An antenna with a 15 mm head and a 4 mm stem has to stand clear behind a quadcopter and fold in a crash without breaking. Its holder is caught between two plates 20 mm apart and, in plan, between two soft round eyes of 3.4 mm radius at (±6.6, 69.4) mm from the frame's centre, tail toward +y; ahead of the eyes the slot is 10.9 mm wide and ends at y = 64.6, and the upper plate covers the middle line to y = 70.8. Two 1.13 mm leads come from a transmitter just ahead of the slot and must enter without a kink, nothing may rise more than 55 mm above the lower plate, flexible plastic can't be printed, and 300 are made a year.

To fold and spring back, the holder is TPU, 95 Shore A, injection moulded. A waisted foot is pushed down between the eyes. Its waist is 6.8 mm in a gap of 6.4 mm, and its wider front can't pull out backward. At 20.2 mm high it is also squeezed by the plates.

The upper plate blocks a tube that rises straight up, so the neck leans back 44° and passes behind it. The top edge then lies about 49 mm above the lower plate. The neck is 7.5 mm across with a 4.5 mm bore for the stem, and flares into a 17 mm cup. The cup's bore is 14.8 mm at the mouth and narrows slightly, so the 15 mm head stretches it and stays put.

A slot 3 mm wide opens the front of the foot above the bore, so both leads sweep in side by side. The mould parts on the middle plane; a core pin forms the bore, and a blade drawn the other way forms the slot.

CAD program (build123d, mm):

```python
"""Antenna holder. A waisted foot that is pushed down between the two soft eyes at the tail, and a hollow neck that flares into the cup."""

import math
from build123d import *

BAY_H = 20
TAIL_POST = (6.6, 69.4)
SQUEEZE = 0.2
MOUNT_H = BAY_H + SQUEEZE
DRAFT = 0.5  # moulded, since the shop prints no TPU
SLOPE = math.tan(math.radians(DRAFT))
TAIL_EYE_R = 3.4
TAIL_EYE_TO = 250
FOOT_FRONT_Y, FOOT_BACK_Y, FOOT_CHAMFER = 64.6, 71.2, 1.2
FOOT_X = TAIL_POST[0] + TAIL_EYE_R * math.cos(math.radians(TAIL_EYE_TO))
ANTENNA_LEAN, ANTENNA_L = 44, 46.5
ANTENNA_AXIS = Axis((0, TAIL_POST[1], MOUNT_H / 2), Vector(0, 0, 1).rotate(Axis.X, -ANTENNA_LEAN))
ANTENNA_HEAD_D = 15  # the HD antenna's head, which stretches the cup
CUP_D, CUP_L, CUP_SHOULDER_R, CUP_BORE = 17, 13, 2, ANTENNA_HEAD_D - SQUEEZE
NECK_D, NECK_L, FLARE_BOW = 7.5, 8, 78
STEM_D = 4.5  # way for the antenna's stem and plugs
LEAD_SLOT_W, LEAD_SLOT_H, LEAD_SLOT_END = 3, 10, 2.5  # in the foot, for two 1.13 mm coaxial leads side by side
STANDING = (Align.CENTER, Align.CENTER, Align.MIN)


def pair(x, y):
    return [(-x, y), (x, y)]


def outline(corners, plane=Plane.XY):
    """A sketch bounded by lines and arcs through the corners."""
    with BuildSketch(plane) as sketch:
        with BuildLine():
            for (x, y, _, bow), (x2, y2, *_) in zip(corners, corners[1:] + corners[:1]):
                if bow:
                    RadiusArc((x, y), (x2, y2), bow)
                else:
                    Line((x, y), (x2, y2))
        make_face()
        for x, y, radius, _ in corners:
            if radius:
                fillet(sketch.vertices().sort_by_distance((x, y))[0], radius)
    return sketch.sketch


def horn(start, neck_d, cup_d, slope=0):
    """Half the section of the neck, flare and cup; with a slope, neck and cup narrow toward the foot."""
    along = Plane(ANTENNA_AXIS.position, x_dir=(1, 0, 0), z_dir=Vector(1, 0, 0).cross(ANTENNA_AXIS.direction))
    return outline([(0, start, 0, 0), (neck_d / 2 - (NECK_L - start) * slope, start, 0, 0), (neck_d / 2, NECK_L, 0, FLARE_BOW),
                    (cup_d / 2 - CUP_L * slope, ANTENNA_L - CUP_L, CUP_SHOULDER_R, 0), (cup_d / 2, ANTENNA_L, 0, 0),
                    (0, ANTENNA_L, 0, 0)], along)


def antenna_room():
    with BuildPart() as room:
        revolve(horn(-MOUNT_H / 2, STEM_D, CUP_BORE, SLOPE), ANTENNA_AXIS)
    return room.part


def lead_slot(length):
    """It opens the foot's front above the bore, so that the leads sweep from the transmitter into the neck without a kink."""
    across = Plane(ANTENNA_AXIS.position, x_dir=(1, 0, 0), z_dir=-ANTENNA_AXIS.direction)
    with BuildPart() as slot:
        with BuildSketch(across.offset(-LEAD_SLOT_END)):
            Rectangle(LEAD_SLOT_W, LEAD_SLOT_H, align=(Align.CENTER, Align.MIN))
        extrude(amount=length, taper=-DRAFT)
    return slot.part


with BuildPart() as holder:
    with BuildSketch(Plane.YZ) as side:
        with Locations((FOOT_FRONT_Y, 0)):
            Rectangle(FOOT_BACK_Y - FOOT_FRONT_Y, MOUNT_H, align=Align.MIN)
        chamfer(side.vertices().sort_by_distance((0, 0))[0], FOOT_CHAMFER)
    extrude(amount=FOOT_X, taper=DRAFT)
    mirror(about=Plane.YZ)
    revolve(horn(-NECK_D / 4, NECK_D, CUP_D), ANTENNA_AXIS)
    with Locations(*pair(*TAIL_POST)):
        Cylinder(TAIL_EYE_R - SQUEEZE, MOUNT_H, align=STANDING, mode=Mode.SUBTRACT)
    add(antenna_room(), mode=Mode.SUBTRACT)
    add(lead_slot(MOUNT_H), mode=Mode.SUBTRACT)

result = holder.part
```
